A two-pole breaker in a battery cabinet clips to a 35 x 7.5 mm hat rail, and this part holds the rail out from an upright steel partition. Sizes are in mm from the partition's face, the plane on which the rail's back is seated, and the rail's mid-height. The rail takes M4 screws 21 and 46 out from the partition. The partition has two M4 studs, 15 in front of the seat plane and 10 above and below mid-height. The breaker's middle is 33.5 out, and a hand on its lever may push it forwards, against the seat, with 50 N. A battery lead runs upright in front of the bracket, 56.5 out, and must be tied there. The cover passes 76 out. One is needed in each of 3,000 cabinets a year.

An angle is enough: one leg on the partition, one behind the rail. It is punched from 2 mm galvanised steel, 36 high, and bent once.

The push bends the outer leg at its corner. There 50 N x 31.5 mm over a section modulus of 36 x 2² / 6 = 24 mm³ gives 66 MPa. Across the two stud holes, 50 N x 33.5 mm over 27 x 2² / 6 = 18 mm³ gives 93 MPa. Both stay below yield.

The outer leg reaches 66 out, past the rail and the lead, and ends 10 short of the cover. The other leg is 24 long and has two 4.5 holes for the studs.

The rail's screws bite in two tapped collars, drawn forwards so that the seat stays flat. With the sheet they give 3.2 mm of thread, or 4.6 turns. A small bridge, pushed out of the sheet 56.5 from the partition, takes the cable tie.

CAD program (build123d, mm):

```python
"""Breaker bracket. An angle on the partition, whose face is at x = 16.5; the rail's seat is at y = 426.5, with +y to the rear, and mid-height at z = 78.7."""

from math import radians, tan
from build123d import *

WIDTH = 187
CASE_L = 475
FOOT_H = 21
COVER_T = 1
PAN_T = 1.5
BEND_R = 1.2
BEND_SHARE = 0.8  # thicker sheet is bent on this share of its thickness
COLLAR_H = 1.2  # drawn and tapped collars: with the 2 mm sheet, 4.6 turns of M4, which bear more than a class 4.8 screw
M4 = 4
M4_CLEAR = 4.5
SIDES, TIERS = (-1, 1), (0, 1)
INNER_X = WIDTH / 2 - COVER_T
PANEL_Y = CASE_L - COVER_T  # outer face of the rear panel
BATTERY_W = 65
BATTERY_H = 94
STRAP_T = 3
STRAP_X = INNER_X - PAN_T - STRAP_T
FILM_T = 0.25
PAD_SQUEEZED = 8.75
CUSHION_T = 3
CUSHION_PLAY = 0.6
TRAY_H = 13.7
LID_X = FILM_T + PAD_SQUEEZED - STRAP_X
PARTITION_X = LID_X + BATTERY_H
BAY_H = TRAY_H + 2 * BATTERY_W + CUSHION_PLAY + CUSHION_T
BAY_X = PARTITION_X + PAN_T
RETAINER_T = 2
SHOULDER_D = 44
BREAKER_X = 50
BREAKER_Z = 250
DIN_H = 7.5
DIN_SLOT_PITCH = 25
DIN_FACE_Y = PANEL_Y + 4 - SHOULDER_D  # the breaker's shoulders stand 4 out of an opening in the rear panel, where a driver reaches the terminal screws
BRACKET_T, BRACKET_W, BRACKET_H, BRACKET_FOOT, BRACKET_TIE_X = 2, 66, 36, 24, 73
BRACKET_Y = DIN_FACE_Y - DIN_H
PAN_ZS = [FOOT_H + k * (PAN_T + BAY_H) for k in range(3)]
FLOOR_ZS = [PAN_ZS[tier] + PAN_T for tier in TIERS]
EAR_SCREW_PITCH = 20
BRIDGE_L = 22
BRIDGE_W = 4
BRIDGE_H = 4
UP = (Align.CENTER, Align.CENTER, Align.MIN)
X, Y, Z = Vector(1, 0, 0), Vector(0, 1, 0), Vector(0, 0, 1)


def facing(way, *points):
    """A place at each point, with its z axis along way."""
    return [Plane(point, z_dir=way).location for point in points]


def grid(columns, rows, pitch_u, pitch_v, u=0, v=0):
    return [(u + (i - (columns - 1) / 2) * pitch_u, v + (j - (rows - 1) / 2) * pitch_v) for i in range(columns) for j in range(rows)]


def bend_radius(t):
    return max(BEND_R, BEND_SHARE * t)


def folded(t, way, start, end, *corners):
    """Sheet t thick, bent at the corners of its middle line, from start to end along way."""
    plane = {"x": Plane.YZ.offset(start), "y": Plane.XZ.offset(-end), "z": Plane.XY.offset(start)}[way]
    with BuildPart() as strip:
        with BuildSketch(plane):
            with BuildLine():
                FilletPolyline(*corners, radius=bend_radius(t) + t / 2)
            trace(line_width=t)
        extrude(amount=end - start)
    return strip.part


def collars(places, d, t):
    """Tapped collars, drawn up out of the face that the places lie on."""
    with Locations(*places):
        Cylinder((d + t) / 2, COLLAR_H, align=UP)
        Cylinder(d / 2, 2 * t + 0.2, mode=Mode.SUBTRACT)


def holes(places, d):
    with Locations(*places):
        Cylinder(d / 2, 2 * RETAINER_T + 0.2, mode=Mode.SUBTRACT)


def bridged(sheet, t, planes):
    """The sheet with a tie bridge at each plane, which stands on the sheet's middle: x along the bridge, y the way it rises."""
    with BuildPart() as piece:
        add(sheet)
        for face, mode in ((t / 2, Mode.ADD), (-t / 2, Mode.SUBTRACT)):
            with BuildSketch(*planes), Locations((0, face)):
                Trapezoid(BRIDGE_L + 2 * face * tan(radians(45 / 2)), BRIDGE_H, 45, align=UP[1:])
            extrude(amount=BRIDGE_W / 2, both=True, mode=mode)
    return piece.part


BRACKET_STUDS = grid(1, 2, 0, EAR_SCREW_PITCH, BRACKET_Y - 15, BREAKER_Z - FLOOR_ZS[1])

x, y, z = BAY_X + BRACKET_T / 2, BRACKET_Y - BRACKET_T / 2, BREAKER_Z - FLOOR_ZS[1]
with BuildPart() as bracket:
    add(folded(BRACKET_T, "z", z - BRACKET_H / 2, z + BRACKET_H / 2, (x, BRACKET_Y - BRACKET_FOOT), (x, y), (BAY_X + BRACKET_W, y)))
    collars(facing(-Y, *[(BREAKER_X + s * DIN_SLOT_PITCH / 2, BRACKET_Y - BRACKET_T, z) for s in SIDES]), M4, BRACKET_T)
    holes(facing(X, *[(x, *at) for at in BRACKET_STUDS]), M4_CLEAR)

result = bridged(bracket.part, BRACKET_T, [Plane((BRACKET_TIE_X, y, z), x_dir=Z, z_dir=X)])
```
